- Carries two charging contacts on an indoor robot and insulates them from the steel plate behind. 29.2 V, 5 A.
- Datum: the plate's outer face, midway between the contacts.
- Plate: 3.42 mm thick, with 15 mm holes at x ±24 and 3.4 mm screw holes at x ±7.
- Each contact: head 18 mm across and 2 mm thick, shank 5.9 mm × 15 mm, then an M4 thread to 28 mm from the head. Its nut tightens behind the plate and must not touch it.
- The heads' outer faces must lie 15 mm from the plate.
- Around it: a window of 85.4 × 33.4 mm, corners R6.7, in a bumper skin that moves slightly inward.
- The dock pushes with 200 N, shared by both heads.
- Number a year: 3,000.

Current, heat at a poor contact and a steady push call for a stiff, flame-retardant insulator. I mould it in glass-filled PA6 of grade V0.

It is a hollow cap, 84 × 32 mm at the plate and 13 mm high, so the 2 mm heads finish at 15 mm. That leaves 0.7 mm to the window all round, and more further out, since the sides taper by 1 degree. The walls are 2.5 mm, with 1.25 mm radii in the inside corners.

Two sleeves, 10 mm across at the tip, pass through the plate's 15 mm holes and end 5 mm behind its outer face. The nuts therefore bear on plastic, 1.6 mm clear of the steel. Each bore is stepped. Its wide part is 15.5 mm deep for a 15 mm shank, so the head seats before the shank does.

Two bosses at x ±7 take tapping screws through the plate. Nothing shows on the outside but the contacts.

The part in CadQuery (millimetres):

```python
"""Contact block. Carries the two charging contacts; its sleeves insulate them through the steel plate."""

import math
import cadquery as cq

DRAFT = math.tan(math.radians(0.6))
CONTACT_X = 24
CONTACT_WINDOW = (84, 32)
BLOCK_H = 13
BLOCK_WALL = 2.5
SLEEVE_L = 5
CONTACT_SHANK = (5.9, 15)


def level(z):
    return cq.Workplane("XY", origin=(0, 0, z))


def block(length, width, radius, height):
    outline = cq.Sketch().rect(length, width).vertices().fillet(radius)
    return level(0).placeSketch(outline).extrude(height, taper=1)


def cones(plane, points, r1, r2, length):
    cone = cq.Solid.makeCone(r1, r2, length)
    return plane.pushPoints(points).eachpoint(lambda loc: cone.moved(loc), True)


def bosses(plane, points, d, length):
    """Drafted bosses, d across at their seat on the plane."""
    return cones(plane, points, d / 2, d / 2 + 1.5 * DRAFT * length, length)


def pair(x, v):
    return [(-x, v), (x, v)]


BLOCK_SCREWS = pair(7, 0)

result = (
    block(*CONTACT_WINDOW, 6, BLOCK_H)
    .cut(
        block(
            CONTACT_WINDOW[0] - 2 * BLOCK_WALL,
            CONTACT_WINDOW[1] - 2 * BLOCK_WALL,
            6 - BLOCK_WALL,
            BLOCK_H - BLOCK_WALL,
        )
    )
    .union(bosses(level(-SLEEVE_L), pair(CONTACT_X, 0), 10, BLOCK_H + SLEEVE_L - 1))
    .union(bosses(level(0), BLOCK_SCREWS, 6.4, BLOCK_H - 1))
    .faces("|Z")
    .faces(">Z[-2]")
    .edges()
    .fillet(BLOCK_WALL / 2)
    .cut(level(0).pushPoints(BLOCK_SCREWS).circle(2.3 / 2).extrude(8.3))
    .cut(level(BLOCK_H).pushPoints(pair(CONTACT_X, 0)).circle(4.3 / 2).extrude(-BLOCK_H - SLEEVE_L))
    .cut(
        cones(
            level(BLOCK_H - CONTACT_SHANK[1] - 0.5),
            pair(CONTACT_X, 0),
            3,
            3.2,
            CONTACT_SHANK[1] + 0.5,
        )
    )
)
```
